On a 650 kg dock vehicle, each steered wheel turns on an upright 25 mm kingpin, and this part holds one end of that pin to the axle beam, a 63.5 mm square steel tube with corners rounded to 12 mm that ends 42 mm inboard of the pin's axis; one part lies on the beam's top face and one on its underside. A kerb strike puts 5.4 kN upward through the knuckle onto the upper part, an M8 bolt for the pin's keeper sits 34 mm from the pin toward the beam, the wheel hub swings round the pin 37 mm away, and the frame rail is 100 mm inboard. It works in salt spray and grit, and 1,200 are needed a year.

The upward load decides this part: it bends the plate over the 42 mm between beam end and pin. In 12.7 mm S355 plate, about 48 mm wide there, 5,400 × 42 / 1,296 gives 175 MPa. Plate of 9.5 mm would reach about 310 MPa and leave little margin.

It is laser-cut, because a flat outline needs no tooling. The eye has a radius of 26 mm, which leaves 13.5 mm round the bore and 11 mm to the swinging hub. From there the sides run to a foot 44 mm wide, narrower than the beam but wider than the 39.5 mm flat between its rounded corners. Along both edges the plate therefore stands 0.2 to 0.8 mm off the beam, and the fillet welds must bridge that gap and run down onto the rounding. The foot ends 90 mm from the pin, which gives 48 mm of overlap on the beam and stays 10 mm off the rail.

The pin bore is reamed to 25 mm with a lead-in at both ends, and the keeper hole is tapped in every piece. The same part therefore fits above or below, left or right.

CAD program (build123d, mm):

```python
"""Fork lug."""

import math
from build123d import *

T12 = 12.7
RAIL_X = 185
PIN_D = 25
LEAD_IN = 0.5
KEEPER_REACH = 34
KINGPIN_X = 285


def polar(r, angle):
    return r * math.cos(math.radians(angle)), r * math.sin(math.radians(angle))


def eye_outline(foot_a, foot_b, r, plane=Plane.XY):
    """A lug: a round end of radius r about the origin, with tangents to two foot points (counter-clockwise)."""
    touch = [polar(r, math.degrees(math.atan2(p[1], p[0]) + s * math.acos(r / math.hypot(*p)))) for p, s in ((foot_b, 1), (foot_a, -1))]
    with BuildSketch(plane) as sketch:
        with BuildLine():
            edge = Polyline(touch[1], foot_a, foot_b, touch[0])
            TangentArc(touch[0], touch[1], tangent=edge % 1)
        make_face()
    return sketch.sketch


def holes(places, d, depth, blind=False):
    """Drills into the work from each place; a blind hole ends in the drill's point."""
    profile = [(0, 0, 1.5), (d / 2, 0, 1.5), (d / 2, 0, -depth), (0, 0, -depth - 0.3 * d * blind)]
    drill = Solid.revolve(Face(Wire.make_polygon(profile)), 360, Axis.Z)
    add([place * drill for place in places], mode=Mode.SUBTRACT)


def seats(places, d, depth, both=False):
    """Reamed or bored holes with a lead-in at the mouth, or at both ends."""
    r, far = d / 2, [(d / 2, 0, LEAD_IN - depth), (d / 2 + LEAD_IN, 0, -depth)] if both else [(d / 2, 0, -depth)]
    profile = [(0, 0, 1), (r + LEAD_IN + 1, 0, 1), (r, 0, -LEAD_IN), *far, (0, 0, -depth)]
    reamer = Solid.revolve(Face(Wire.make_polygon(profile)), 360, Axis.Z)
    add([place * reamer for place in places], mode=Mode.SUBTRACT)


reach = KINGPIN_X - RAIL_X - 10
with BuildPart() as p:
    extrude(eye_outline((reach, -22), (reach, 22), 26), T12, dir=(0, 0, 1))
    seats([Pos(0, 0, T12)], PIN_D, T12, both=True)
    holes([Pos(KEEPER_REACH, 0, T12)], 8, T12)

result = p.part
```
